- Links a robot arm's first servo to its second. Datum: second servo's axis (z) at mid-case, y toward its nose.
- First servo's horn: 16 mm across, facing +y at y = −33, centred on x = z = 0. Four M2 threads on a 12 mm circle; screws may enter 3 mm. A 17 mm washer, 2 mm thick, is available. The first servo's case ends at y = −36. With its joint at zero, a 1.6 mm hole in that face takes a 1.5 mm setting pin, at x = 7.5, z = 8 on one arm and at x = −7.5, z = −8 on the other.
- Second servo: x ±10, z ±11.5, y from −24.5 to 9.5. Holes for 2 mm tapping screws at x = ±8, y = 7.5 and −22.5, in both faces. It slides in from +y.
- A 16 mm idler disc sits on the case's z = −11.5 face. A fork leg, 20 mm wide with a tip of 10 mm radius, turns over it with its inner face at z = −14.65. The leg runs out to a web, which swings from one flank round the nose with its inner face 20 mm from the axis.
- A lead leaves each flank at y = −13 and must be anchored.
- Load: 0.52 N m at the horn, either way.
- Play in the case shows at a fingertip 255 mm away. Ten a year, fitting either arm.

Holding the servo by its tail alone would let its 34 mm case rock, and the fingertip magnifies that. So I hold it at both ends, with screws 30 mm apart.

A sleeve 6 mm deep takes the tail with four screws. A 2 mm cheek runs along the back of the case to the nose, with a 16.6 mm bore round the idler. Only 3.15 mm lies between case and fork, and the cheek leaves 1 mm of it. Its two screws are therefore countersunk, and their cones also centre the case without play.

At the other end a recess 1.5 mm deep centres the part on the horn, under a 3 mm web. With the 2 mm washer, an M2 x 8 screw enters the horn by exactly 3 mm. The washer also spreads the pull over the nylon. At 6 mm radius, 0.52 N m is 22 N a screw.

Sintered PA12 makes sleeve, cheek and the tie bars on both flanks in one piece. Two 1.6 mm holes take a setting pin.

CAD program (build123d, mm):

```python
"""Shoulder bracket. From the pitch horn to the lift servo. A sleeve takes its tail, and a cheek its nose, where two countersunk screws clock the case with no play."""

from build123d import *

PLAY = 0.15  # a side, where a printed pocket takes a part
LEAD_IN = 0.5
M2_CLEAR = 2.4
M2_CLOSE = 2.2  # ISO 273 fine, wherever a screw goes into a horn
M2_WELL = 4.6
SUNK_HEAD = (3.8, 0.9)
SERVO_W, SERVO_T = 20, 23
SERVO_TAIL = 24.5
SERVO_FACE = SERVO_T / 2
HORN_D = 16
HORN_CIRCLE = 12
CASE_HOLE_X, NOSE_HOLE_Y, TAIL_HOLE_Y = 8, 7.5, -22.5
TAIL_HOLES = [(x, TAIL_HOLE_Y) for x in (-CASE_HOLE_X, CASE_HOLE_X)]
NOSE_HOLES = [(x, NOSE_HOLE_Y) for x in (-CASE_HOLE_X, CASE_HOLE_X)]
HORN_HOLES = [(HORN_CIRCLE / 2, 0), (0, HORN_CIRCLE / 2), (-HORN_CIRCLE / 2, 0), (0, -HORN_CIRCLE / 2)]
SOCKET_Y = -13
WALL = 2.5
SEAT_X, SEAT_Z = SERVO_W / 2 + PLAY, SERVO_FACE + PLAY
BRACKET_X = SEAT_X + 2.2
SLEEVE_MOUTH = -18.5  # where a sleeve over the servo's tail begins
SLEEVE_Z = SEAT_Z + WALL
HORN_WEB, HORN_RECESS, HORN_WASHER_D = 3, 1.5, 17
ZERO_HOLES, ZERO_HOLE_D = [(CASE_HOLE_X, NOSE_HOLE_Y), (-CASE_HOLE_X, -NOSE_HOLE_Y)], 1.6
TIE_BAR = (3, 2)
TIE_WAY = (3.2, 1.4)
TIE_FLANK_Z = 6
TIE_FLANK_L = 7
SHOULDER_HALF = 17.5
CHEEK_T, CHEEK_END, CHEEK_R, CHEEK_BORE = 2, 11.5, 3, 16.6  # under the lift fork's leg, round the idler
PITCH_HORN_X, LIFT_X = 79, 112
UP, DOWN = (Align.CENTER, Align.CENTER, Align.MIN), (Align.CENTER, Align.CENTER, Align.MAX)
SIDES = (-1, 1)


def seat(at, out):
    return Location(Plane(at, z_dir=out))


def seats(points, z, out=1):
    return [seat((x, y, z), (0, 0, out)) for x, y in points]


def block(x, y, z, mode=Mode.ADD):
    """A box between the limits x, y and z."""
    with Locations((sum(x) / 2, sum(y) / 2, sum(z) / 2)):
        Box(abs(x[1] - x[0]), abs(y[1] - y[0]), abs(z[1] - z[0]), mode=mode)


def both(half):
    return (-half, half)


def holes(places, d, depth, lead_in=0.0):
    with Locations(*places):
        Cylinder(d / 2, depth, align=DOWN, mode=Mode.SUBTRACT)
        if lead_in:
            Cone(d / 2, d / 2 + lead_in, lead_in, align=DOWN, mode=Mode.SUBTRACT)


def wells(places, d, height):
    """Room for a screw's head and its driver, over the seat."""
    with Locations(*places):
        Cylinder(d / 2, height, align=UP, mode=Mode.SUBTRACT)


def pocket(plane, width, length, depth):
    """A rectangular pocket below the plane, with a lead-in at its mouth."""
    with BuildSketch(plane) as room:
        Rectangle(width, length)
    extrude(room.sketch, -depth, mode=Mode.SUBTRACT)
    with BuildSketch(plane) as mouth:
        Rectangle(width + 2 * LEAD_IN, length + 2 * LEAD_IN)
    with BuildSketch(plane.offset(-LEAD_IN)) as throat:
        Rectangle(width, length)
    loft([mouth.sketch.face(), throat.sketch.face()], mode=Mode.SUBTRACT)


def facing(at, out, across=(1, 0, 0)):
    return Plane(at, x_dir=across, z_dir=out)


def tie_ways(places, bar=TIE_BAR):
    """A cable tie's way round a bar. The bar's top is the seat, and the lead runs along X."""
    with Locations(*places):
        with GridLocations(0, bar[0] + TIE_WAY[1], 1, 2):
            Box(*TIE_WAY, bar[1], align=DOWN, mode=Mode.SUBTRACT)
        with Locations((0, 0, -bar[1])):
            Box(TIE_WAY[0], bar[0] + 2 * TIE_WAY[1], TIE_WAY[1], align=DOWN, mode=Mode.SUBTRACT)


def tail_seats():
    return [place for side in SIDES for place in seats(TAIL_HOLES, side * SLEEVE_Z, side)]


def flank_tie_place(side):
    return Location(facing((side * (SEAT_X + TIE_WAY[1] + TIE_BAR[1]), SOCKET_Y, TIE_FLANK_Z), (side, 0, 0), (0, 0, 1)))


def tail_sleeve(tied_flanks):
    """Pocket for the servo's tail, with a screw at each of its four corners, and a tab for a tie beside each plug whose lead moves."""
    for side in tied_flanks:
        place = flank_tie_place(side)
        block((side * (SEAT_X + LEAD_IN), place.position.X), (SLEEVE_MOUTH - WALL, SOCKET_Y + TIE_BAR[0] / 2), [TIE_FLANK_Z + z for z in both(TIE_FLANK_L / 2)])
        tie_ways([place])
    pocket(facing((0, SLEEVE_MOUTH, 0), (0, 1, 0)), 2 * SEAT_X, 2 * SEAT_Z, SERVO_TAIL + SLEEVE_MOUTH + 0.1)
    holes(tail_seats(), M2_CLEAR, WALL)


def pitch_horn_place():
    """The pitch horn's face, as the shoulder bracket has it."""
    return Location(facing((0, PITCH_HORN_X - LIFT_X, 0), (0, 1, 0), (0, 0, 1)))


def cheek_seats():
    return seats(NOSE_HOLES, -SEAT_Z - CHEEK_T, -1)


horn = pitch_horn_place()
with BuildPart() as p:
    with BuildSketch(Plane(horn).offset(-HORN_RECESS)):
        RectangleRounded(2 * SHOULDER_HALF, 2 * BRACKET_X, 2)
    extrude(amount=SLEEVE_MOUTH + LIFT_X - PITCH_HORN_X + HORN_RECESS)
    tail_sleeve(SIDES)
    with BuildSketch(Plane.XY.offset(-SEAT_Z)) as cheek:
        with Locations((0, CHEEK_END)):
            Rectangle(2 * BRACKET_X, CHEEK_END - SLEEVE_MOUTH + 2 * LEAD_IN, align=(Align.CENTER, Align.MAX))
        fillet(cheek.vertices().group_by(Axis.Y)[-1], CHEEK_R)
        Circle(CHEEK_BORE / 2, mode=Mode.SUBTRACT)
    extrude(amount=-CHEEK_T)
    chamfer(p.edges().group_by(Axis.Y)[-1].sort_by(Axis.Z)[-1], LEAD_IN)
    holes(cheek_seats(), M2_CLOSE, CHEEK_T, (SUNK_HEAD[0] - M2_CLOSE) / 2)
    wells(tail_seats(), M2_WELL, SHOULDER_HALF - SLEEVE_Z)
    holes([horn * Pos(0, 0, -HORN_RECESS) * Rot(180, 0, 0)], HORN_D + 2 * PLAY, HORN_RECESS, 0.3)
    wells([horn * Pos(0, 0, HORN_WEB)], HORN_WASHER_D + 4 * PLAY, 8)
    holes([horn * Pos(x, y, HORN_WEB) for x, y in HORN_HOLES], M2_CLOSE, HORN_WEB)
    wells([horn * Pos(x, y, -HORN_RECESS) for x, y in ZERO_HOLES], ZERO_HOLE_D, 12)

result = p.part
```
